The front of our grinder's column needs a cover that keeps dust off the vertical ways. Heights are from the column's foot, depths from the ways' front face.

The ways form a nose 188 wide; the column steps back 22 behind its face. A steel bridge lies flush across the nose from 663 to 693. The cover runs from 20 up to the column's cap at 768. It may come 31 forward and 105 to the right.

The wheel head's tube, 94 across, passes through, with its axis moving from 223 to 573. Five shutters close the slot round it. They are 0.8 thick, 132 wide and 1 apart; the shortest is 252 long and stays centred on the tube. A screwed plate holds them in from the front. Behind them the head's keeper, a plate 146 wide, 178 high and 12 thick, slides on the ways' front, centred on the tube.

Used way oil runs down inside and must leave by a tube on the right, at 60. At 732 a housing 44 across enters the column from the right, its axis 40 back. The front also carries a nameplate of 152 x 40, riveted on and centred at 737, and at 732 the elevating handwheel's pointer, on two M4 screws 83 and 92 to the right. 300 a year.

The cover is a long channel with a window, shutter guides and an oil catcher. Sand-cast grey iron gives that shape in one piece, and only the fitting faces and the shutters' recess are milled.

- **Fit.** The channel is 192 wide, 2 clear of the nose on each side. Two cross ribs bear on the nose below and on the bridge above, each held by two M5 screws. Elsewhere the front wall is 9.5, and 4.3 behind the shutters. Its inside lies 23 - 9.5 = 13.5 ahead of the ways, 1.5 clear of the keeper.
- **Window.** The tube sweeps 350 + 94 = 444. The opening is 458 high and 102 wide.
- **Shutters.** Their recess is 5.2 deep for five at 1 mm steps, and 350 + 252 = 602 long, so the shortest can follow the tube to both ends.
- **Oil.** The lower rib dams the channel at 74. A slanted 3 mm drilling leads from there into a bore to the right side.
- **Housing.** A 48 mm cutter notches the rear edge round it.

The front stands 23 ahead of the ways, which leaves room for the shutters' plate.

The part in CadQuery (millimetres):

```python
"""Hood. z = 0 is the column's foot. y = 0 is the column's step, so the ways' front face lies at y = -22; -y is forward."""

import math

import cadquery as cq

SIDES = (-1, 1)
PITCH = {3: 0.5, 4: 0.7, 5: 0.8, 6: 1, 8: 1.25, 10: 1.5, 12: 1.75, 16: 2}
CLEAR = {3: 3.4, 4: 4.5, 5: 5.5, 6: 6.6, 8: 9, 10: 11, 12: 13.5}
COUNTERBORE = {4: 8, 5: 10, 6: 11, 8: 15, 12: 20}
STAND_TOP = 655
BED_PAD = 115
PILOT_D = 44
POINTER_HOLES = (-4.5, 4.5)
LIFT_POINTER_X = 87.5
COLUMN_Z = STAND_TOP + BED_PAD
COLUMN_H = 768
NOSE_HALF = 94
WAY_FRONT = -22
HOOD_HALF, HOOD_FRONT, HOOD_BOTTOM = 104, -45, 20
HOOD_EDGE, HOOD_WALL, HOOD_SINK = -1, 9.5, 12
HOOD_HOLES = [(s * 73.5, z) for z in (62, 676) for s in SIDES]
SPINDLE_LOW = 993
SPINDLE_HIGH = 1343
HEAD_HALF = 90
SLOT_LOW, SLOT_HIGH = SPINDLE_LOW - COLUMN_Z, SPINDLE_HIGH - COLUMN_Z
WAY_TOP = SLOT_HIGH + HEAD_HALF
SHUTTER_HALF = 66
SHUTTER_END = 126
SHUTTER_ROOM = 5.2
WINDOW_END, WINDOW_CORNER = 54, 25
SLOT_PLATE_HOLES = [(s * 76, 40 + k * 218) for k in range(4) for s in SIDES]
NAME_W, NAME_H, NAME_Z = 152, 40, 737
NAME_INSET = 4
LIFT_Y = 18
LIFT_Z = 732
BRIDGE_T = 30
ELBOW_Y, ELBOW_Z = -30, 60
ELBOW_BORE_L, HOOD_DRAIN_X, HOOD_DRAIN_L, HOOD_DRAIN_SPOT = 22, 84, 20, (6, 7)  # spot face: diameter, depth


def corners(w, h, inset):
    return [(s * (w / 2 - inset), k * (h / 2 - inset)) for s in SIDES for k in SIDES]


def drafted_y(y0, y1, half, z0, z1, corner, draft=1):
    """A pocket with rounded corners: its outline lies at y0, it narrows toward y1."""
    outline = cq.Sketch().rect(2 * half, z1 - z0).vertices().fillet(corner)
    return (
        cq.Workplane("XZ", origin=(0, y0, (z0 + z1) / 2))
        .placeSketch(outline)
        .extrude(y0 - y1, taper=draft)
    )


def blind_threads(body, places, d, depth):
    """What drill and tap take out; the tap drill runs three pitches deeper."""
    return (
        body.copyWorkplane(FRONT)
        .pushPoints(places)
        .cboreHole(round(d - PITCH[d], 1), d, depth, depth + 3 * PITCH[d])
    )


FRONT = cq.Workplane("XZ", origin=(0, HOOD_FRONT, 0))


def cast_hood():
    """The outside, the window, and two rooms that leave the cross ribs, of which the lower one catches the way oil. The channel is cut afterwards."""
    half, ribs = NOSE_HALF - 1, WAY_FRONT + 3
    hood = (
        cq.Workplane("XZ", origin=(0, HOOD_EDGE, (HOOD_BOTTOM + COLUMN_H + 4) / 2))
        .rect(2 * HOOD_HALF, COLUMN_H + 4 - HOOD_BOTTOM)
        .extrude(HOOD_EDGE - HOOD_FRONT, taper=1)
        .faces("<Y")
        .edges("|Z")
        .fillet(8)
    )
    for z0, z1 in ((HOOD_HOLES[0][1] + 12, WAY_TOP + 2), (WAY_TOP + BRIDGE_T - 4, COLUMN_H + 20)):
        pocket = drafted_y(ribs, HOOD_FRONT + HOOD_WALL, half, z0, z1, 5)
        hood = hood.cut(pocket.faces("<Y").edges().fillet(3))
    return hood.cut(
        drafted_y(HOOD_FRONT + HOOD_WALL, HOOD_FRONT, 51, SLOT_LOW - WINDOW_END, SLOT_HIGH + WINDOW_END, WINDOW_CORNER)
    )


above = cq.Workplane("XY", origin=(0, 0, COLUMN_H)).rect(4 * HOOD_HALF, 4 * HOOD_HALF).extrude(50)
channel = (
    cq.Workplane("XY")
    .center(0, (WAY_FRONT + 10) / 2)
    .rect(2 * (NOSE_HALF + 2), 10 - WAY_FRONT)
    .extrude(COLUMN_H)
)
shutter_recess = drafted_y(
    HOOD_FRONT + SHUTTER_ROOM,
    HOOD_FRONT,
    SHUTTER_HALF + 0.3,
    SLOT_LOW - SHUTTER_END,
    SLOT_HIGH + SHUTTER_END,
    5,
    draft=0,
)
hood = cast_hood().cut(above).cut(channel).cut(shutter_recess)

hood = (
    hood.copyWorkplane(cq.Workplane("YZ", origin=(HOOD_HALF + 1, 0, 0)))
    .pushPoints([(LIFT_Y, LIFT_Z)])
    .hole(PILOT_D + 4, 15)
)
hood = hood.copyWorkplane(FRONT).pushPoints(HOOD_HOLES).cboreHole(CLEAR[5], COUNTERBORE[5], HOOD_SINK, 25)

# slot plate
hood = blind_threads(hood, SLOT_PLATE_HOLES, 4, 11)
# pointer
hood = blind_threads(hood, [(LIFT_POINTER_X + u, LIFT_Z) for u in POINTER_HOLES], 4, 8)

hood = (
    hood.copyWorkplane(FRONT)
    .pushPoints([(x, NAME_Z + z) for x, z in corners(NAME_W, NAME_H, NAME_INSET)])
    .hole(2.1, 11)
)

# oil elbow: spot face, then the stepped bore
hood = (
    hood.copyWorkplane(cq.Workplane("YZ", origin=(HOOD_HALF + 1, 0, 0)))
    .pushPoints([(ELBOW_Y, ELBOW_Z)])
    .hole(15, 2)
)
hood = (
    hood.copyWorkplane(cq.Workplane("YZ", origin=(HOOD_HALF - 1, 0, 0)))
    .pushPoints([(ELBOW_Y, ELBOW_Z)])
    .cboreHole(7, 8, 12, ELBOW_BORE_L)
)

# drain from the lower rib down into the elbow's bore
drain_up = cq.Vector(0, math.sin(math.radians(15)), math.cos(math.radians(15)))
drain_top = cq.Vector(HOOD_DRAIN_X, ELBOW_Y, ELBOW_Z) + drain_up * HOOD_DRAIN_L
hood = (
    hood.copyWorkplane(cq.Workplane(cq.Plane(drain_top, cq.Vector(1, 0, 0), drain_up)))
    .pushPoints([(0, 0)])
    .cboreHole(3, *HOOD_DRAIN_SPOT, HOOD_DRAIN_L)
)

result = hood
```
